A telescopic shaft turns a robot's tool. This piece closes the lower end of its outer tube and joins it to a universal joint. Datum: the joint's end face, counting up into the tube.

- Joint hub: bore 12 mm, with a 4 mm lock pin 6 mm below the datum.
- Carbon tube, 30 mm outside and 27 inside, its end at 27.
- Inside the tube an inner shaft slides up and down fast, with a 26.8 mm disc on its end. At the bottom of the stroke the disc lands on a polyurethane ring, 22 outside, 14 bore, 20 long, held by this piece with its top at 51. The ring may be squeezed by 8 mm, no more, and bulges.
- Torque 22 N·m peak; pull 2 kN at the top of the stroke.
- Air must get in and out of the tube. Grease creeping down from above must not drip on packs. The shaft leans by up to 48° as it works.
- 150 a year.

The plug passes torque and pull from a glued tube to a pinned joint, and it moves with the tool, so it is turned from light, strong 7075. A 12 mm stub enters the joint, with a reamed hole for the lock pin.

A spigot reaches 16 mm into the tube. Over its 1360 mm² of glue, 2 kN of pull is 1.5 MPa, and 22 N·m about 1.2 MPa.

The plug's top is at 43, which is 8 mm below the ring's top. The disc therefore lands on metal before the ring is squeezed too far. The ring's foot is gripped in a 21.6 mm seat, 3 deep; above it the bore opens to 24, so that the ring can bulge.

Under the ring a 12 mm bore runs down to 5. A 4 mm vent leaves it sideways at 21, so air escapes while grease collects below the vent. Upright, there is room for about 1.6 ml; leaning 48° with the vent on the low side, soft grease runs out above about 0.8 ml. Nor can even that be counted on: grease that comes down the low wall then meets the vent before the sump, and drips out. So the part as drawn doesn't keep grease off the packs. The vent must be drilled to 5 mm and a tube, 5 outside, 4 bore and 15 long, glued in flush with the outside, so that it ends in the middle of the bore. Grease on the wall then passes round it, and the sump holds about 1.5 ml at any lean up to 48°. It must be sucked out through the tube before it is full.

The part in CadQuery (millimetres):

```python
"""End plug."""

import cadquery as cq

LEAD = 0.5  # lead-in chamfers
GLUE_GAP = 0.2  # on the diameter
PRESS = 0.02  # a pressed pin's hole is reamed so much under size
YOKE_D = 25
YOKE_L = 28
YOKE_BORE = 12
STUB_D, STUB_L, LOCK_PIN_D, LOCK_PIN_Z = YOKE_BORE - 0.02, 12.5, 4, 22  # each pin is pressed through hub and stub
SHAFT_TUBE_D, SHAFT_TUBE_BORE = 30, 27
PLUG_L, PLUG_LAP = 27, 16  # lap
CUSHION_L = 20
CUSHION_SEAT = 21.6
CUSHION_ROOT = 3
CUSHION_TRAVEL = 8
PLUG_BORE, VENT_D, SUMP_D, SUMP_L = 24, 4, 12, 38


def pin_hole(z):
    """The hole for a yoke's lock pin, along y; hub and stub are reamed alike."""
    return cq.Workplane("XZ", origin=(0, 0, z)).circle((LOCK_PIN_D - PRESS) / 2).extrude(YOKE_D, both=True)


PLUG_R, PLUG_TOP = (SHAFT_TUBE_BORE - GLUE_GAP) / 2, PLUG_L + PLUG_LAP
PLUG_FLOOR = PLUG_TOP + CUSHION_TRAVEL - CUSHION_L
VENT_Z = PLUG_L - 1.5 * VENT_D

plug = (
    cq.Workplane("XY")
    .circle(SHAFT_TUBE_D / 2)
    .extrude(PLUG_L)
    .faces("<Z")
    .chamfer(1)
    .faces(">Z")
    .workplane()
    .circle(PLUG_R)
    .extrude(PLUG_LAP)
    .faces(">Z")
    .chamfer(0.3)
    .faces("<Z")
    .workplane()
    .circle(STUB_D / 2)
    .extrude(STUB_L)
    .faces("<Z")
    .chamfer(LEAD)
)

# the cushion's bore and seat
plug = (
    plug.cut(cq.Workplane("XY", origin=(0, 0, PLUG_FLOOR + CUSHION_ROOT)).circle(PLUG_BORE / 2).extrude(CUSHION_L))
    .cut(cq.Workplane("XY", origin=(0, 0, PLUG_FLOOR)).circle(CUSHION_SEAT / 2).extrude(CUSHION_ROOT))
    .edges("%CIRCLE")
    .filter(lambda e: abs(e.radius() - CUSHION_SEAT / 2) < 0.01 and e.Center().z > PLUG_FLOOR + CUSHION_ROOT / 2)
    .chamfer(LEAD)
)

# the tube's vent, over a sump for spent grease
plug = (
    plug.cut(cq.Workplane("XY", origin=(0, 0, PLUG_TOP - SUMP_L)).circle(SUMP_D / 2).extrude(SUMP_L))
    .cut(cq.Workplane("YZ", origin=(0, 0, VENT_Z)).circle(VENT_D / 2).extrude(SHAFT_TUBE_D))
    .cut(pin_hole(LOCK_PIN_Z - YOKE_L))
)

result = plug
```
